A small robot's deck ends in a narrow tail that people use as a handle. The tail has to be tied to the upright end plate below it. Measure down from the deck's underside and outward from the end plate's outer face.

- Deck tail: 31 mm wide, 2 mm thick, ending 16 mm out; two M3 holes 17 mm apart, 10.5 mm out.
- End plate: 2 mm thick, its top edge 7.5 mm down; two M3 holes 17 mm apart, 14.5 mm down.
- Lifting the loaded robot by the tail puts 32 N on the joint, upward.
- The part should not stick out past the tail.
- Used indoors; 1,000 a year, one to a robot.

Two faces at a right angle, with two screws in each, call for a plain angle. I cut it from 2 mm 5052-H32 by laser and bend it once at a 2 mm inside radius.

It is 31 mm wide, as the tail is, and ends flush with it 16 mm out. The leg reaches 19.5 mm down, which leaves 5 mm from the screw centres to its edge.

The lift acts 10.5 mm from the end plate, so the leg bends with 32 × 10.5 = 340 N mm. Across the slot, where 23 mm of width is left, that is about 22 MPa, far below yield. All four screw holes stay at least 4.8 mm from the bend, so they can be cut in the flat and no drilling follows. The slot in the leg is 8 × 2 mm. It serves nothing: it lies 8 to 10 mm down, where the end plate closes it from behind, so no cable tie can pass. Leave it out before the part is made.

CAD program (build123d, mm):

```python
"""Bracket, in the robot's coordinates: the deck's underside is z = 114.5, the end plate's outer face is y = 88, and +y points outward."""

from build123d import *

SHEET = 2
BEND_R = 2
BEND_OUT = BEND_R + SHEET
M3_CLEAR = 3.4
DECK_Z = 114.5  # underside
FLANGE_ROOT = DECK_Z - BEND_OUT
DECK_END = 104
BRACKET_WIDTH = 31
EAR_R = 3
FAR_Y = 86
BRACKET_FOOT = 95
BRACKET_SCREW_X, BRACKET_SCREW_Y, BRACKET_SCREW_Z = 8.5, 98.5, 100
BRACKET_SLOT_Z, BRACKET_SLOT = 105.5, (8, 2)


def outline(corners):
    """A polygon whose corners (u, v, radius) are rounded."""
    with BuildSketch() as shape:
        Polygon(*[corner[:2] for corner in corners], align=None)
        for u, v, radius in corners:
            if radius:
                fillet(shape.vertices().sort_by_distance((u, v, 0))[0], radius)
    return shape.sketch


def both_sides(*places):
    return [(side * u, v) for u, v in places for side in (-1, 1)]


def bend_section(u, v):
    """The quarter ring of a bend about the origin, on the side that the signs u and v give."""
    with BuildSketch() as ring:
        Circle(BEND_OUT)
        Circle(BEND_R, mode=Mode.SUBTRACT)
        with Locations((u * BEND_OUT / 2, v * BEND_OUT / 2)):
            Rectangle(BEND_OUT, BEND_OUT, mode=Mode.INTERSECT)
    return ring.sketch


def ear_sketch(span, root, top, holes=()):
    """A flange from the end of its bend to its rounded top."""
    with BuildSketch() as ear:
        add(outline([(span[0], root, 0), (span[1], root, 0), (span[1], top, EAR_R), (span[0], top, EAR_R)]))
        if holes:
            with Locations(*holes):
                Circle(M3_CLEAR / 2, mode=Mode.SUBTRACT)
    return ear.sketch


def bracket_leg_sketch():
    with BuildSketch() as leg:
        add(ear_sketch(BRACKET_X, FLANGE_ROOT, BRACKET_FOOT, both_sides((BRACKET_SCREW_X, BRACKET_SCREW_Z))))
        with Locations((0, BRACKET_SLOT_Z)):
            SlotOverall(*BRACKET_SLOT, mode=Mode.SUBTRACT)
    return leg.sketch


def bracket_top_sketch():
    return ear_sketch(BRACKET_X, FAR_Y + SHEET + BEND_OUT, DECK_END, both_sides((BRACKET_SCREW_X, BRACKET_SCREW_Y)))


BRACKET_X = (-BRACKET_WIDTH / 2, BRACKET_WIDTH / 2)

with BuildPart() as bracket:
    with BuildSketch(Plane.XZ.offset(-FAR_Y - SHEET)):
        add(bracket_leg_sketch())
    extrude(amount=SHEET, dir=(0, 1, 0))
    with BuildSketch(Plane.YZ):
        with Locations((FAR_Y + SHEET + BEND_OUT, FLANGE_ROOT)):
            add(bend_section(-1, 1))
    extrude(amount=BRACKET_WIDTH / 2, both=True)
    with BuildSketch(Plane.XY.offset(DECK_Z)):
        add(bracket_top_sketch())
    extrude(amount=SHEET, dir=(0, 0, -1))

result = bracket.part
```
